Each end of a robot's drive rod pivots in a fork. Design the pin. All distances run along its axis from the middle of the fork.

- Ears: from 30 to 52 mm on both sides, bored 50 mm.
- Bearings: two inner rings of 40 mm bore, their backs at 21 mm each side. They must slide on, so that no pressing force meets the rollers. A spacer between them, bored 41 mm and ground to set their play, takes the clamping force.
- Near side: a lip seal for a 50 mm land, from 22 to 28 mm.
- Far side: a cap fills the ear and clamps the rings. It has a 40 mm socket whose floor lies at 31.5 mm, and an M12 × 35 screw through it whose head seats at 45 mm.
- Load: 64 kN across the pin, swinging, never a full turn.
- Service: it must come out from the near side, with nothing to push on behind.
- 600 a year.

The two diameters follow from the fit: one end must hold tight, the rest must slide. The near end is 50.05 mm, pressed into its ear. Beyond the seal's 50 mm land the pin is 39.96 mm, so rings and cap slip over it.

The tip ends at 31 mm, half a millimetre short of the socket's floor, so the screw clamps the rings and does not bottom on the pin. A thread 26 mm deep takes the 21 mm of screw that enters.

Bending decides the steel. Half the load, 32 kN, acts about 29.5 mm from the middle of the ear: 0.94 kN m on a 40 mm section is 150 MPa. Tempered 42CrMo4 yields at about 650 MPa, which leaves the plain shank room for fatigue.

The corner at the 21 mm shoulder has less room. Bending there is 32 kN × 20 mm = 0.64 kN m, or 102 MPa, and a sharp corner raises that about threefold or more, to over 300 MPa. The steel endures only about 300 MPa of swinging stress at this size and finish, so a crack could start there. The corner therefore has a radius of 0.7 mm, which the chamfer in the ring's bore clears. In fatigue it counts about 2.4-fold: 2.4 × 102 = 245 MPa.

The pin is turned, then ground for the fits and the seal. A head 62 mm across and 4 mm thick stops it against the ear. An M16 thread in the head takes a puller.

CAD program (FreeCAD, mm):

```python
"""Rod pin."""

import math
import FreeCAD as App
import Part
from FreeCAD import Vector

SLIP, PRESS = 0.04, 0.05  # off and on a shaft's diameter
DRILL_POINT, TAP_RUN_OUT = 140, 3  # degrees, pitches
PITCH = {3: 0.5, 4: 0.7, 5: 0.8, 6: 1, 8: 1.25, 10: 1.5, 12: 1.75, 16: 2, 20: 2.5, 24: 3}
ROD_PIVOT = dict(d=40, collar=50, seal=6, half=28)
SEAL_GAP = 1


def cone_back(pivot):
    """From the middle of an eye to the back of each inner ring."""
    return pivot["half"] - pivot["seal"] - SEAL_GAP


ROD_FORK = dict(gap=30, left=52, head=62, thick=4, pivot=ROD_PIVOT, spigot=10)
PIN_SCREW = 12
PIN_THREAD = 26
PIN_ROOT = 0.7  # radius in the shoulder's corner, against fatigue; the chamfer in the ring's bore clears it


def turned(profile):
    """A solid of revolution about z through (diameter, z)."""
    points = [Vector(d / 2, 0, z) for d, z in profile]
    face = Part.Face(Part.makePolygon(points + points[:1]))
    return face.revolve(Vector(0, 0, 0), Vector(0, 0, 1), 360)


def tap_drill(d):
    return round((d - PITCH[d]) * 20) / 20


def hole_form(d, depth):
    """The room of one hole, from its mouth at z = 0 down."""
    drill = tap_drill(d)
    end = depth + TAP_RUN_OUT * PITCH[d]
    point = drill / 2 / math.tan(math.radians(DRILL_POINT / 2))
    return turned([(0, 0), (d, 0), (d, -depth), (drill, -depth), (drill, -end), (0, -end - point)])


def fork_pin_profile(fork):
    p, top = fork["pivot"], fork["left"] + fork["thick"]
    back = cone_back(p)
    tip = -back - fork["spigot"]
    return [
        (0, tip),
        (p["d"] - 2, tip),
        (p["d"] - SLIP, tip + 1),
        (p["d"] - SLIP, back),
        (p["collar"] - 1, back),
        (p["collar"], back + 1),
        (p["collar"], fork["gap"] - 1),
        (p["collar"] + PRESS, fork["gap"]),
        (p["collar"] + PRESS, fork["left"]),
        (fork["head"], fork["left"]),
        (fork["head"], top - 1),
        (fork["head"] - 2, top),
        (0, top),
    ]


def fork_pin_holes(fork):
    puller = hole_form(16, 20)
    puller.translate(Vector(0, 0, fork["left"] + fork["thick"]))
    screw = hole_form(PIN_SCREW, PIN_THREAD)
    screw.rotate(Vector(0, 0, 0), Vector(1, 0, 0), 180)
    screw.translate(Vector(0, 0, -cone_back(fork["pivot"]) - fork["spigot"]))
    return [screw, puller]


fork = ROD_FORK

part = turned(fork_pin_profile(fork))
shoulder = cone_back(fork["pivot"])
circles = [e for e in part.Edges if isinstance(e.Curve, Part.Circle) and abs(e.CenterOfMass.z - shoulder) < 0.1]
part = part.makeFillet(PIN_ROOT, [min(circles, key=lambda e: e.Curve.Radius)])
for hole in fork_pin_holes(fork):
    part = part.cut(hole)

result = part
Part.show(result)
```
